This is the coloured outside of a tin robot's right arm. It gives a flat arm plate its rounded shape and hides the pivot.

- Plate: 0.4 mm thick, 4.2 mm broad. It ends 1.9 mm above the shoulder axis, with 1.4 mm corners. From the shoulder axis it runs 8.6 mm down to the elbow, turns 62 degrees forward, and narrows to 3.5 mm by 4.0 mm past the elbow. The bare claw should show from about 6.5 mm past the elbow.
- Notches in the plate's edge, 2.5 mm long and 0.35 mm deep: at the front, 5.3 mm down; at the rear, 3.0 mm down; under the forearm, 1.9 mm past the elbow. The plate's back can be reached when this part is fitted.
- Pivot head: 2.6 mm across, standing 1.5 mm above the plate on the shoulder axis. The arm turns round it, so it must not rub. Its top edge is rounded to 0.3 mm. Once the arm is closed, the pivot's far end is rolled over with 250 N; the head then rests on the inside of this part, and this part lies in a nest.
- Carton: 3.8 mm of room above the plate.
- A finger may push inward at the shoulder with 5 N.
- 30,000 a year, printed.

The pivot head sets the depth. At the shoulder the shell is 1.9 mm deep outside and 1.7 mm inside, which leaves 0.2 mm over the head. The arm turns without rubbing, and a hard push brings the shell to rest on the head before it can dent far. When the pivot is rolled, the head bears on the shell with a flat 2.0 mm across, or 3.1 mm², so 250 N gives 80 MPa; DC01 yields at 140 MPa or more. The shell is flat there inside and out, and the nest must back that flat. Half of the carton's room stays free.

Away from the pivot the depth falls to 1.7 mm along the upper arm and 1.3 mm at the wrist. The steps are blended, so the printed sheet is not drawn over sharp corners. Top edges are rounded to 0.9 mm.

The shell is drawn from 0.2 mm lacquered DC01 and trimmed. The elbow is simply part of the outline. The open rim sits on the plate, and three tabs, 2.2 mm wide, pass the notches and fold 1.3 mm flat on the plate's back. The shell ends 6.4 mm past the elbow, where the claw comes out.

The model, in build123d:

```python
"""Arm shell right."""

from math import copysign, cos, radians, sin
from build123d import *

tin = 0.2  # coloured shells
plate = 0.4  # bare claw plates
fold_r = 0.2  # inside a folded tab
tab_w = 2.2
upper_l, upper_w, upper_lean = 8.6, 4.2, 28
shoulder_end, shoulder_r = 1.9, 1.4
forearm_l, elbow_w, wrist_w = 6.4, 4.2, 3.5
elbow_r, crook_r, wrist_r = 3.0, 1.2, 1.3
shoulder_h, arm_h, wrist_h, arm_edge = 1.9, 1.7, 1.3, 0.9
swell_from, swell_to, swell_r = 1.4, 2.8, 3.0  # the shoulder blends into the upper arm, from the axis
cuff_from, cuff_to, cuff_r = 3.0, 4.0, 1.0  # the step down to the wrist, from the elbow
arm_tab_front, arm_tab_rear, arm_tab_under = 5.3, 3.0, 1.9
arm_lap = 1.3


def after(root, t, steps):
    """Where a run ends. A root lies in the middle of the sheet, x along the run; positive bends turn to its z."""
    for angle, radius, length in steps:
        arm = copysign(radius + t / 2, angle)
        root = root * Pos(0, 0, arm) * Rot(0, -angle, 0) * Pos(length, 0, -arm)
    return root


def flange(root, width, t, steps, tip_r=0):
    with BuildPart() as run:
        for count, (angle, radius, length) in enumerate(steps, 1):
            if angle:
                arm = copysign(radius + t / 2, angle)
                with BuildSketch(Plane(root * Plane.YZ.location)):
                    Rectangle(width, t)
                revolve(axis=Axis((0, 0, arm), (0, -arm, 0)).located(root), revolution_arc=abs(angle))
                root = after(root, t, [(angle, radius, 0)])
            if length > 0.001:
                with BuildSketch(Plane(root).offset(-t / 2)) as flat:
                    Rectangle(length, width, align=(Align.MIN, Align.CENTER))
                    if tip_r and count == len(steps):
                        fillet(flat.vertices().group_by(Axis.X)[-1], tip_r)
                extrude(amount=t)
                root = root * Pos(length, 0, 0)
    return run.part


def tab_length(t, rise, lap, r=fold_r, fold=90):
    """A tab before it is folded."""
    return rise - r + radians(fold) * (r + t / 2) + lap


def tab_r(lap):
    return min(lap - 0.1, tab_w / 2 - 0.1)


def tab(root, t, rise, lap, folded, way=1, r=fold_r, fold=90):
    """A round-ended tab that passes a sheet, rise away, and is folded down on it."""
    steps = [(0, 0, rise - r), (fold * way, r, lap)] if folded else [(0, 0, tab_length(t, rise, lap, r, fold))]
    return flange(root, tab_w, t, steps, tab_r(lap))


def seat(u, v, inward):
    """A tab's place on an outline; its x points inward."""
    return Pos(u, v) * Rot(0, 0, inward)


def rising(place, way=1):
    """The root of a tab that stands on a seat, along z or against it, and folds inward."""
    return place * Plane((tin / 2, 0, 0), x_dir=(0, 0, way), z_dir=(1, 0, 0)).location


def rounded(corners, inset=0):
    """A face from corners (u, v, radius)."""
    with BuildSketch() as outline:
        Polygon(*[corner[:2] for corner in corners], align=None)
        for u, v, radius in corners:
            if radius:
                fillet(outline.vertices().sort_by_distance((u, v, 0))[0], radius)
        if inset:
            offset(amount=-inset)
    face = outline.face()
    return face if face.normal_at().Z > 0 else -face


def upper_edges(form):
    """The edges between a form's top faces and its walls."""
    tops = [edge for face in form.faces() if face.normal_at().Z > 0.5 for edge in face.edges()]
    return [edge for edge in tops if tops.count(edge) == 1]


def on_upper(down, forward):
    lean = radians(upper_lean)
    return down * sin(lean) + forward * cos(lean), forward * sin(lean) - down * cos(lean)


elbow_x, elbow_y = on_upper(upper_l, 0)


def on_forearm(along, up):
    return elbow_x + along, elbow_y + up


def at_elbow(way):
    """Where an edge of the upper arm meets that of the forearm: 1 in the crook, -1 behind."""
    lean = radians(upper_lean)
    return on_upper(upper_l + way * (upper_w * sin(lean) - elbow_w) / 2 / cos(lean), way * upper_w / 2)


def arm_outline(hand):
    """Shoulder and elbow, closed by the corners of a hand, which run from its underside to its top."""
    shoulder = [(*on_upper(-shoulder_end, way * upper_w / 2), shoulder_r) for way in (1, -1)]
    return [*shoulder, (*at_elbow(-1), elbow_r), *hand, (*at_elbow(1), crook_r)]


def both_edges(edge):
    """Corners (along the forearm, half breadth, radius) on its underside and then on its top."""
    return [(*on_forearm(along, way * half), radius) for way in (-1, 1) for along, half, radius in edge[::-way]]


cuff = [(cuff_from, elbow_w / 2, cuff_r), (cuff_to, wrist_w / 2, cuff_r)]
shell_outline = arm_outline(both_edges([*cuff, (forearm_l, wrist_w / 2, wrist_r)]))
arm_seats = [
    seat(*on_upper(arm_tab_front, upper_w / 2), 180 + upper_lean),
    seat(*on_upper(arm_tab_rear, -upper_w / 2), upper_lean),
    seat(*on_forearm(arm_tab_under, -elbow_w / 2), 90),
]


def arm_form(inset=0):
    far = 2 * upper_l
    top_view = [
        (-far, -far, 0),
        (far, -far, 0),
        (far, wrist_h, 0),
        (elbow_x + cuff_to, wrist_h, cuff_r),
        (elbow_x + cuff_from, arm_h, cuff_r + arm_edge),
        (elbow_x, arm_h, 0),
        (elbow_x, far, 0),
        (-far, far, 0),
    ]
    upper_view = [
        (-far, -far, 0),
        (far, -far, 0),
        (far, shoulder_h, 0),
        (-swell_from, shoulder_h, swell_r),
        (-swell_to, arm_h, swell_r),
        (-far, arm_h, 0),
    ]
    with BuildPart() as form:
        extrude(rounded(shell_outline, inset), amount=2 * arm_h)
        extrude(Plane.XZ * rounded(top_view, inset), amount=far, both=True, mode=Mode.INTERSECT)
        extrude(Plane.YZ.rotated((0, 0, upper_lean)) * rounded(upper_view, inset), amount=far, both=True, mode=Mode.INTERSECT)
        fillet(upper_edges(form), arm_edge - inset)
    return form.part


folded = True

with BuildPart() as shell:
    add(arm_form())
    add(arm_form(tin), mode=Mode.SUBTRACT)
    add([tab(rising(place, -1), tin, plate, arm_lap, folded) for place in arm_seats])

result = shell.part
```
